One finger of a toy robot's gripper, which holds objects up to 100 g between foam pads.

Datum: the guide links' pivot, x toward the tip; z = 0 is the finger's middle plane. The other finger is on the −y side.

- A 5 mm sleeve of the guide links passes through at the datum, between link faces 4.3 mm apart.
- The crank that moves the finger has its pivot at (−17, 6.6). Its eye is 3 mm thick with a 5.2 mm hole, from z = 2.15 to 5.15. A 3 × 11 mm tapping screw from above keeps it on.
- The foam pad is 24.5 × 8 mm and 1.5 mm thick, and ends near x = 30. With the jaws shut, the pads meet on a line 8.2 mm from the datum.
- Under grip the play in the pivots lets the finger turn outward by about 2°.
- Pressure at the tip: 4 N shut, up to 16 N wide open.

100,000 a year.

Pads that start parallel would end up gaping at the tips once the pivots' play is taken up. So the wall behind the pad is toed in by 2°. The tips touch first and the pads lie parallel under grip.

The finger is injection moulded in ABS and parted through its middle plane. The pad's wall is 8.5 mm high, just more than the pad. A 3 mm web and eight cross ribs back it up. The ribs stand 2 mm above the web, where straight sides would drag in the mould. So their sides, and their ends at the jaw's back, lean in by 0.6° from the parting. A rib is 1.4 mm thick there and 1.33 mm at its top.

The weakest place is the ring round the guide pivot, 8 mm outside, 5.2 mm inside and 3.9 mm thick. With 16 N at the tip, 30 mm away, it sees about 16 MPa, which ABS bears. The thickness of 3.9 mm leaves 0.2 mm to each link face.

At the heel a 5 mm sleeve stands up through the crank's eye and ends 0.2 mm above it, so the screw doesn't pinch the joint. The screw passes freely through this thin sleeve and cuts its thread in a 6.1 mm boss below, where there is enough wall round it.

The model, in FreeCAD:

```python
"""Near finger. Its middle plane, z = 0 in the brief, lies at z = 13.35 here."""

import math
import FreeCAD as App
import Part
from FreeCAD import Vector

DRAFT, FINE = 1, 0.6  # degrees; FINE on the pad's wall, on the ribs behind it and on the heel's pivot, boss and screw hole
PLAY = 0.2  # running fits
PILOT_3, CLEAR_3 = 2.4, 3.2  # holes for 3.0 screws
JAW_SLEEVE_D = 5
JAW_BOSS_D = 6.1
JAW_MODULE = 1.25
JAW_TEETH = 21
JAW_CRANK_X, JAW_CRANK_Y = 44.5, JAW_MODULE * JAW_TEETH / 2
LINK_X = 61.5
LINK_Y = 6.5
LINK_T = 3
FINGER_Z, FINGER_T, FINGER_L, FINGER_H, PAD_T, PAD_FROM = 13.35, 3.9, 30, 8.5, 1.5, 5
PAD_IN, PAD_TOE = 0.8, 2  # the pads meet before the links do, and lie parallel once the grip has taken up the pivots' play
UPPER_LINK_Z = FINGER_Z + FINGER_T / 2 + PLAY
JAW_CRANK_TOP = 22.3
FINGER_HEEL = (JAW_CRANK_X - LINK_X, JAW_CRANK_Y - LINK_Y)


def drafted(points, amount, angle=DRAFT, radii=(0, 0, 0, 0)):
    """A plate reaching amount each way from the middle plane, with every side leaning in by the draft.

    The points run anticlockwise; radii round the corners at the middle plane.
    """
    inset = amount * math.tan(math.radians(angle))
    corners = [Vector(x, y, FINGER_Z) for x, y in points]
    inward = [Vector(a.y - b.y, b.x - a.x, 0).normalize() for a, b in zip(corners, corners[1:] + corners[:1])]
    faces = []
    for rise in (Vector(0, 0, amount), Vector(0, 0, -amount)):
        ends, rim = [], []
        for i, (corner, r) in enumerate(zip(corners, radii)):
            m, n = inward[i - 1], inward[i]
            bisector = (m + n) * (1 / (1 + m.dot(n)))
            arcs = []
            if r:
                centre = corner + bisector * r
                low = (centre - m * r, centre - n * r)
                high = (centre - m * (r - inset) + rise, centre - n * (r - inset) + rise)
                middle = centre - (m + n).normalize() * (r - inset) + rise
                slant = Part.makeLine(low[0], high[0])
                faces.append(slant.revolve(centre, Vector(0, 0, 1), math.degrees(m.getAngle(n))))
                arcs.append(Part.Arc(high[0], middle, high[1]).toShape())
            else:
                low = (corner, corner)
                high = (corner + bisector * inset + rise,) * 2
            ends.append((low, high, arcs))
        for (low, high, arcs), (next_low, next_high, _) in zip(ends, ends[1:] + ends[:1]):
            faces.append(Part.Face(Part.makePolygon([low[1], next_low[0], next_high[0], high[1], low[1]])))
            rim += arcs + [Part.makeLine(high[1], next_high[0])]
        faces.append(Part.Face(Part.Wire(rim)))
    shell = Part.Shell(faces)
    solid = Part.Solid(shell)
    return solid if solid.Volume > 0 else Part.Solid(shell.reversed())


def boss(place, d, start, end, angle=FINE):
    """A round boss or cored hole, d across at start and narrowing toward end."""
    small = d / 2 - abs(end - start) * math.tan(math.radians(angle))
    return Part.makeCone(d / 2, small, abs(end - start), Vector(place[0], place[1], start), Vector(0, 0, end - start))


def pivot(place, d, start, end, size=0.3):
    """A drafted pivot or peg, d across at its root, with a chamfered end."""
    shoulder = end - math.copysign(size, end - start)
    root = boss(place, d, start, shoulder)
    tip = boss(place, d - 2 * abs(shoulder - start) * math.tan(math.radians(FINE)), shoulder, end, angle=45)
    return root.fuse(tip)


def pilot(place, d, mouth, end):
    """A cored hole for a tapping screw, d across halfway down."""
    return boss(place, d + abs(end - mouth) * math.tan(math.radians(FINE)), mouth, end)


def pad_wall(x):
    """Where the face that carries the near finger's pad lies, at that distance along the finger."""
    return PAD_T - LINK_Y - PAD_IN - (x - PAD_FROM) * math.tan(math.radians(PAD_TOE))


def face(x, out):
    return (x, pad_wall(x) + out)


def back(x):
    return (x, 3 - (x - PAD_FROM) * 0.24)


def finger():
    """Origin on the guide link's pivot; the pad faces -y."""
    hx, hy = FINGER_HEEL
    length = math.hypot(hx, hy)
    wx, wy = 3.3 * hy / length, -3.3 * hx / length
    arm = drafted([(hx - wx, hy - wy), (-wx, -wy), (wx, wy), (hx + wx, hy + wy)], FINGER_T / 2)
    neck = drafted([(0, -3), face(PAD_FROM + 1, 1), back(PAD_FROM + 1), (0, 3.6)], FINGER_T / 2)
    discs = [
        boss(place, d, FINGER_Z, FINGER_Z + reach, DRAFT)
        for place, d in (((0, 0), 8), (FINGER_HEEL, 7.4))
        for reach in (FINGER_T / 2, -FINGER_T / 2)
    ]
    part = arm.multiFuse([neck] + discs).removeSplitter()

    # web of the jaw, rounded at the tip
    web = drafted(
        [face(PAD_FROM, 1), face(FINGER_L, 1), back(FINGER_L), back(PAD_FROM)], 1.5, radii=(0, 0, 1.8, 0)
    )
    part = part.fuse(web).removeSplitter()

    # the wall that carries the pad
    wall = drafted(
        [face(PAD_FROM, 0), face(FINGER_L + 0.1, 0), face(FINGER_L + 0.1, 1.6), face(PAD_FROM, 1.6)],
        FINGER_H / 2,
        FINE,
    )
    part = part.fuse(wall).removeSplitter()

    for k in range(8):  # serrations, bevelled toward the jaw's back
        x = PAD_FROM + 2 + 2.65 * k
        foot, edge = face(x, 1)[1], back(x + 1)[1]
        corners = [(foot, 3.5), (edge - 1.6, 3.5), (edge + 0.4, 1.5)]
        profile = [Vector(x - 0.1, y, FINGER_Z + z) for y, z in corners]
        profile += [Vector(x - 0.1, y, FINGER_Z - z) for y, z in corners[::-1]]
        rib = Part.Face(Part.makePolygon(profile + profile[:1])).extrude(Vector(1.6, 0, 0))
        # trims them to 1.4 at the parting, with draft on the sides and the back end
        trim = drafted([(x, foot - 1), (x + 1.4, foot - 1), (x + 1.4, edge + 0.3), (x, edge + 0.3)], 4, FINE)
        part = part.fuse(rib.common(trim)).removeSplitter()

    pocket = Part.makeBox(5.5, 3.6, 0.5, Vector(-2.75, -1.8, 0))
    pocket = pocket.makeFillet(0.6, [e for e in pocket.Edges if e.BoundBox.ZLength > 0.4])
    pocket.Placement = App.Placement(
        Vector(hx / 2, hy / 2, FINGER_Z + FINGER_T / 2 - 0.5),
        App.Rotation(Vector(0, 0, 1), math.degrees(math.atan2(hy, hx))),
    )
    part = part.cut(pocket)
    return part.cut(Part.makeCylinder((JAW_SLEEVE_D + PLAY) / 2, JAW_CRANK_TOP))


HEEL_SEAT = UPPER_LINK_Z + LINK_T + PLAY


def make_near_finger():
    top, bottom = FINGER_Z + FINGER_T / 2, FINGER_Z - FINGER_T / 2
    part = finger()
    part = part.fuse(pivot(FINGER_HEEL, JAW_SLEEVE_D, top, HEEL_SEAT)).removeSplitter()
    part = part.fuse(pivot(FINGER_HEEL, JAW_BOSS_D, bottom, 4.6, 0.9)).removeSplitter()
    # The hole of a jaw pivot: its screw passes clear through the thin sleeve, and cuts its thread in the boss beyond.
    part = part.cut(boss(FINGER_HEEL, CLEAR_3 - 0.1, HEEL_SEAT, top))
    part = part.cut(pilot(FINGER_HEEL, PILOT_3, top, HEEL_SEAT - 12))
    return part.removeSplitter()


result = make_near_finger()
Part.show(result)
```
